Film reels of 20 kg, 500 mm wide, stand upright on the carriage of a mobile wrapper and need a fixed post through their middle, 200 a year. From the carriage's foot plate upwards, a reel reaches from 9 to 509 mm, held between two nylon cones with 22.5 mm bores; the lower one turns on the post, while the upper one slides on by hand, ends at 550 mm and is clamped with an M5 knob. An M12 x 35 bolt comes up through 17.5 mm of steel to hold the post's foot. The vehicle brakes at 3.3 m/s², and operators drop reels over the post several times a shift.

Braking throws a full reel forward with 20 x 3.3 = 66 N at mid-height, 259 mm up, so the foot sees 17 N m. Bright C45 bar of 22.225 mm bends with only 17 MPa under that, even round its threaded hole, and it gives the cones 0.28 mm of running play as drawn, without turning its length.

The post is 593 mm long. That leaves 43 mm above the upper cone, enough to start the cone on the bar before it meets the reel. A 3 mm chamfer at the top guides cone and core on.

The foot is faced square and has an M12 thread 26 mm deep. The bolt engages 17.5 mm of it, about one and a half diameters, and can't bottom. It clamps the full face to the plate, which keeps the post upright. Zinc plating protects it where paint would wear off.

The part in FreeCAD (millimetres):

```python
"""Reel spindle."""

import math
import FreeCAD as App
import Part
from FreeCAD import Vector

PITCH = {3: 0.5, 4: 0.7, 5: 0.8, 6: 1, 8: 1.25, 10: 1.5, 12: 1.75}  # ISO 261 coarse
REEL_THREAD = 26
LEAD_IN = 0.5
DRILL_POINT = 118
TABLE_TOP = 62
REEL_SPINDLE_D = 22.225
REEL_SPINDLE_TOP = 655


def blind_hole(piece, at, way, d, depth):
    """A hole that ends in the drill's point."""
    point = d / 2 / math.tan(math.radians(DRILL_POINT / 2))
    bore = Part.makeCylinder(d / 2, depth, at, way)
    tip = Part.makeCone(d / 2, 0, point, at + way * depth, way)
    return piece.cut(bore.fuse(tip))


def tapped(piece, at, way, size, depth):
    """A blind thread, over a core hole that is three pitches deeper."""
    piece = blind_hole(piece, at, way, size - PITCH[size], depth + 3 * PITCH[size])
    return piece.cut(Part.makeCylinder(size / 2, depth, at, way))


def lead_in(piece, d, z, size=LEAD_IN):
    """Chamfers the round edge at this diameter and z."""
    rims = [e for e in piece.Edges if isinstance(e.Curve, Part.Circle)
            and abs(e.Curve.Radius - d / 2) < 1e-4
            and (e.Curve.Center - Vector(0, 0, z)).Length < 1e-4]
    return piece.makeChamfer(size, rims)


length = REEL_SPINDLE_TOP - TABLE_TOP
spindle = Part.makeCylinder(REEL_SPINDLE_D / 2, length)
spindle = lead_in(spindle, REEL_SPINDLE_D, length, size=3)
spindle = lead_in(spindle, REEL_SPINDLE_D, 0)
spindle = tapped(spindle, Vector(0, 0, 0), Vector(0, 0, 1), 12, REEL_THREAD)

result = spindle
Part.show(result)
```
